A servo motor's stator is a ring of twelve single-tooth stacks, each wound before the ring is closed. This is the sheet for the main length of every stack. Radii are from the motor's axis.

- Twelve equal teeth, 30° apart; neighbours must find each other at the joint and be welded there from outside.
- The closed ring is shrunk into an aluminium bore of 55 mm, which grows 0.03 mm more than the ring when hot.
- A 2 mm dowel in that bore, on one tooth's centre line, reaches in to radius 26.2, leaning 9° from the radius.
- The rotor inside is 26.2 mm across.
- Each tooth takes 58 turns of wire, 0.566 mm over the enamel, on 0.2 mm film.
- Magnet flux per tooth is 5 µWb for each millimetre of stack, alternating at up to 500 Hz.
- 83 sheets a stack: 49.8 million a year.

At 500 Hz the sheet must be thin, and at this number it must come off a fast press: 0.5 mm electrical steel, stamped from strip with bonding varnish.

The tooth is 4.4 mm wide, so magnet flux alone gives 5/4.4 = 1.1 T and leaves room for the winding's share. The yoke carries half of that flux each way and is 2.6 mm deep at its thinnest, the joint. Its inner face is flat, so every wire layer can run right up to it.

The bore is 27 mm, 0.4 mm clear of the rotor all round. Shoes reach 10.5° to each side. The outside is 55.08 mm, which leaves 0.05 mm of shrink when hot.

A round tongue on one joint enters a groove on the next with 0.02 mm all round. Corners cut back by 0.4 mm keep the weld bead below the fitting surface. A groove 2.4 mm wide, down to radius 26.1, passes the leaning dowel.

The part in FreeCAD (millimetres):

```python
"""Stator lamination."""

import math
import FreeCAD as App
import Part
from FreeCAD import Vector

SHRINK_FIT = 0.08  # the housing grows 0.03 more than the stator when it is hot
SLOTS = 12
SLOT_ANGLE = 360 / SLOTS
SHEET = 0.5
STATOR_D, STATOR_BORE = 55, 27
TOOTH_W = 4.4
SHOE_ANGLE, SHOE_TIP, SHOE_BACK = 10.5, 0.5, 14.2
YOKE = 23.7
TONGUE_AT, TONGUE_R = 25.8, 0.7
WELD_GROOVE = 0.4  # at each joint, so that the bead lies under the fitting surface
BACK_GROOVE_AT, BACK_GROOVE_W = 26.1, 2.4  # for the winding fixture and the stator pin


def lean(height, degrees):
    return abs(height) * math.tan(math.radians(degrees))


def polar(radius, degrees):
    return Vector(radius * math.cos(math.radians(degrees)), radius * math.sin(math.radians(degrees)), 0)


def segment(flank):
    """One tooth along +x with its share of the yoke, from its flank; a groove down its back, and half a weld groove at each joint."""
    half, outer = SLOT_ANGLE / 2, (STATOR_D + SHRINK_FIT) / 2
    yoke = flank[-1].x
    flank = [*flank, Vector(yoke, lean(yoke, half), 0), polar(outer - WELD_GROOVE, half), polar(outer, half - math.degrees(2 * WELD_GROOVE / outer))]
    other = [Vector(p.x, -p.y, 0) for p in flank]
    edges = [Part.LineSegment(a, b).toShape() for a, b in zip(other, other[1:])]
    edges.append(Part.Arc(other[-1], Vector(outer, 0, 0), flank[-1]).toShape())
    back = flank[::-1]
    edges += [Part.LineSegment(a, b).toShape() for a, b in zip(back, back[1:])]
    edges.append(Part.Arc(flank[0], Vector(STATOR_BORE / 2, 0, 0), other[0]).toShape())
    outline = Part.Face(Part.Wire(edges))
    body = outline.extrude(Vector(0, 0, SHEET))
    body = body.cut(Part.makeBox(outer, BACK_GROOVE_W, SHEET, Vector(BACK_GROOVE_AT, -BACK_GROOVE_W / 2, 0)))
    corners = [e for e in body.Edges if e.BoundBox.ZLength > SHEET / 2 and abs(e.CenterOfMass.y) < TOOTH_W]
    return body.makeFillet(SHEET / 2, corners)


def segment_sheet():
    """With a shoe on the tooth; a tongue on one joint, its groove on the other."""
    bore = STATOR_BORE / 2
    body = segment([polar(bore, SHOE_ANGLE), polar(bore + SHOE_TIP, SHOE_ANGLE), Vector(SHOE_BACK, TOOTH_W / 2, 0), Vector(YOKE, TOOTH_W / 2, 0)])
    tongue = Part.makeCylinder(TONGUE_R - 0.02, SHEET, polar(TONGUE_AT, SLOT_ANGLE / 2))
    groove = Part.makeCylinder(TONGUE_R, SHEET, polar(TONGUE_AT, -SLOT_ANGLE / 2))
    return body.fuse(tongue).cut(groove).removeSplitter()


lamination = segment_sheet()

result = lamination
Part.show(result)
```
